A patrol robot's 15 kg battery has threads only in its underside, which nobody can reach once it is in place. An adapter is needed that is fixed to the pack on the bench and screwed to the frame from above.

Datum: the middle of the pack's underside, x forward.

- The pack is 180 mm long and 320 mm wide, with M6 threads at x ±65, y ±135. Near its top a handle stands out 36 mm at each side, within x ±56.
- The frame offers four M6 bosses, 20 mm across and 12 mm high, at x ±70, y ±185. A sheet round them lies 6 mm below their tops.
- Pack and adapter go in from above through an opening that is 427 mm wide. Its rear edge is at x −94; other equipment begins at x 96.
- Shocks reach three times the weight, 440 N.
- The space is dry. The robot's mass counts.
- 100 a year.

The two hole patterns are 50 mm apart sideways, so a flat plate that sticks out beside the pack joins them, and a screwdriver reaches its outer screws from above, 14 mm beyond the ends of the handles. It is laser cut from 3 mm 5052 sheet and left bare, as the space is dry.

At 180 × 400 mm it covers the bosses and passes the opening with 13 mm at each side.

In a shock each corner carries 110 N on a 50 mm arm, or 5.5 N m. At the pack's screw hole about 83 mm of width is left to carry it, which gives 44 MPa.

The middle does no work, so a 110 × 240 mm window takes out about 0.2 kg and leaves 35 mm bars in front and behind. The pack's holes are 6.6 mm. Their screws need button heads, which are 3.3 mm high: a cap screw's 6 mm head would touch the sheet below. Those over the bosses are 8 mm, since welded bosses stray; wide washers cover them.

The model, in CadQuery:

```python
"""Battery plate. The middle of the pack is at x -483, y 0, and its underside at z 3, on top of the plate."""

import cadquery as cq

SIDES = (1, -1)
CLEAR = {2: 2.4, 3: 3.4, 4: 4.5, 5: 5.5, 6: 6.6, 8: 9}
TUBE = 30
RAIL_Y = 185
RAIL_OUT = RAIL_Y + TUBE / 2
BELLY_T = 3
BATTERY_X = -483
BATTERY = (180, 320, 190)
BATTERY_INSERTS = (130, 270)
BATTERY_SCREW_X = (-553, -413)

window = (
    cq.Workplane("XY", origin=(BATTERY_X, 0, 0))
    .rect(BATTERY_INSERTS[0] - 20, BATTERY_INSERTS[1] - 30)
    .extrude(BELLY_T)
    .edges("|Z")
    .fillet(15)
)
insert_holes = (
    cq.Workplane("XY", origin=(BATTERY_X, 0, 0))
    .rarray(*BATTERY_INSERTS, 2, 2)
    .circle(CLEAR[6] / 2)
    .extrude(BELLY_T)
)
screw_holes = (
    cq.Workplane("XY")
    .pushPoints([(x, s * RAIL_Y) for x in BATTERY_SCREW_X for s in SIDES])
    .circle(4)
    .extrude(BELLY_T)
)

plate = (
    cq.Workplane("XY", origin=(BATTERY_X, 0, 0))
    .rect(BATTERY[0], 2 * RAIL_OUT)
    .extrude(BELLY_T)
    .edges("|Z")
    .fillet(10)
    .cut(window)
    .cut(insert_holes)
    .cut(screw_holes)
)

result = plate
```
